In the bowl of a spin coater, a removable baffle ring shields the exhaust openings from spray, and this skirt holds it up. Ring and skirt are split into three 120° segments, so that each lifts out past the arms for washing. Radii are from the spindle's axis and heights from the flat gutter floor. The skirt stands between a drain channel that ends at radius 204 mm and exhaust pipes that begin at 215. The polypropylene ring's underside is at 42 mm, with a rebate 2 mm deep from radius 207 to 213.2. An estimated 100 m³/h of air passes outward under the baffle, and liquid must run back to the channel; a level switch outside the skirt trips at 8 mm. Water at 60 °C and TMAH developer wet it. 60 segments a year.

Each segment is a strip of 6 mm PP, notched while flat and then rolled hot over a form. Turning such a thin ring from solid would waste nearly all the material, and PP welds to the PP baffle ring.

The inside radius is 207 mm and the outside 213. That leaves 3 mm to the channel and about 2 mm to the exhaust pipes. The strip is 44 mm high: 42 to the ring's underside and 2 in its rebate, which holds it to the curve for welding.

Three notches in the lower edge, each 16° wide and 10 mm high, let air out and liquid back. All nine in the bowl open 9 × 58 × 10 = 5200 mm², so 100 m³/h passes at about 5 m/s. They are higher than the switch's 8 mm, so air still passes when rising liquid trips it.

The ends stop just short of 120°, which leaves about 0.4 mm between segments for lifting them out.

CAD program (build123d, mm):

```python
"""Baffle skirt."""

import math
from build123d import *

DADO = 2
BOWL_R = 284
BOWL_WALL = 6
CHANNEL_R = (164, 204)
BAFFLE_SEGMENTS = 3
SEGMENT_GAP = 0.6
BAFFLE_R, BAFFLE, BAFFLE_NOTCHES, BAFFLE_NOTCH = CHANNEL_R[1] + 3, 42, 9, (16, 10)  # a notch's degrees and height
UP = (0, 0, 1)


def about(centre, length):
    return centre - length / 2, centre + length / 2


CUT = Mode.SUBTRACT


def sleeve(outside, inside, length):
    with BuildPart() as piece:
        with BuildSketch():
            Circle(outside / 2)
            Circle(inside / 2, mode=CUT)
        extrude(amount=length)
    return piece.part


def sector_ends(count, middle=-90):
    """The angles of one of count segments round the bowl, with half a gap at each end."""
    return about(middle, 360 / count - math.degrees(SEGMENT_GAP / BOWL_R))


def sector(count, middle=-90):
    first, last = sector_ends(count, middle)
    with BuildSketch() as wedge:
        Polygon((0, 0), *[polar(2 * BOWL_R, angle) for angle in (first, middle, last)], align=None)
    return wedge.sketch


width, height = BAFFLE_NOTCH
with BuildPart() as skirt:
    add(sleeve(2 * (BAFFLE_R + BOWL_WALL), 2 * BAFFLE_R, BAFFLE + DADO))
    extrude(sector(BAFFLE_SEGMENTS), BAFFLE + DADO, dir=UP, mode=Mode.INTERSECT)
    with BuildSketch(), PolarLocations(0, BAFFLE_NOTCHES, -90):  # air passes outward here, and liquid back to the channel
        Polygon((0, 0), polar(BOWL_R, -width / 2), polar(BOWL_R, width / 2), align=None)
    extrude(amount=height, mode=CUT)

result = skirt.part
```
